The pedestal of a take-out robot is a steel box with open ends: two 8 mm side plates, 360 mm wide at the foot, standing 184 mm apart between a foot and a top plate. From 120 mm above the platen they widen toward one side, into a nose under the robot's beam. Design the piece that stops this box swaying sideways.

Take heights from the platen. The foot's upper face is at 14 mm and the top plate's underside at 284 mm. The piece stands across the box, centred 10 mm off its middle, toward the nose; the middle is that of the 360 mm. Screws near both open ends need hand and key room, so keep within 60 mm of the box's middle.

When the robot's cross axis brakes hard it pushes the top sideways with 760 N, many times a minute. All neighbours are weldable mild steel and are painted afterwards. One per robot, 400 a year.

Alone, the two side plates bend about their thin direction. As 8 × 360 strips, 270 mm high and held at both ends, they sway about 0.2 mm under 760 N; their wider upper part makes it somewhat less. A plate across the box turns that bending into shear: 760 N over 184 × 8 mm is only 0.5 MPa.

Strength therefore doesn't set the thickness. I take 8 mm S235, the same sheet as the sides, which welds to them without a mismatch in heat. It is a plain laser-cut rectangle, 184 × 270 mm, filling the gap so that all four edges can be welded. I cut no lightening holes: the plate weighs about 3 kg and doesn't move. It is coated with the finished weldment.

The model, in build123d:

```python
"""Pedestal web. z = 0 is the platen; y = 0 is the plate's own middle, which stands 10 mm off the box's."""

from build123d import *

def pair(half, middle=0):
    return (middle - half, middle + half)


FOOT_T = 14
PEDESTAL_W, PEDESTAL_H, PEDESTAL_T, PEDESTAL_TOP_T = 200, 297, 8, 13
WAY = {"X": Vector(1, 0, 0), "Y": Vector(0, 1, 0), "Z": Vector(0, 0, 1)}
ACROSS = {"X": Plane.YZ, "Y": Plane.XZ, "Z": Plane.XY}


def outline(corners):
    """A sketch through corners (u, v) or (u, v, radius)."""
    with BuildSketch() as sketch:
        Polygon(*[corner[:2] for corner in corners], align=None)
        for u, v, radius in (corner for corner in corners if len(corner) == 3 and corner[2]):
            fillet(sketch.vertices().sort_by_distance((u, v, 0))[0], radius)
    return sketch.sketch


def rectangle(us, vs, radius=0):
    return outline([(us[0], vs[0], radius), (us[1], vs[0], radius), (us[1], vs[1], radius), (us[0], vs[1], radius)])


def prism(axis, sketch, span, mode=Mode.ADD):
    """Extrudes a sketch along an axis, from one level to another."""
    extrude(sketch.moved(Location(WAY[axis] * min(span)) * Location(ACROSS[axis])), max(span) - min(span), dir=WAY[axis], mode=mode)


PEDESTAL_INSIDE = PEDESTAL_W / 2 - PEDESTAL_T
PEDESTAL_CEILING = PEDESTAL_H - PEDESTAL_TOP_T
bottom = FOOT_T

with BuildPart() as web:
    prism("Y", rectangle(pair(PEDESTAL_INSIDE), (bottom, PEDESTAL_CEILING)), pair(PEDESTAL_T / 2))

result = web.part
```
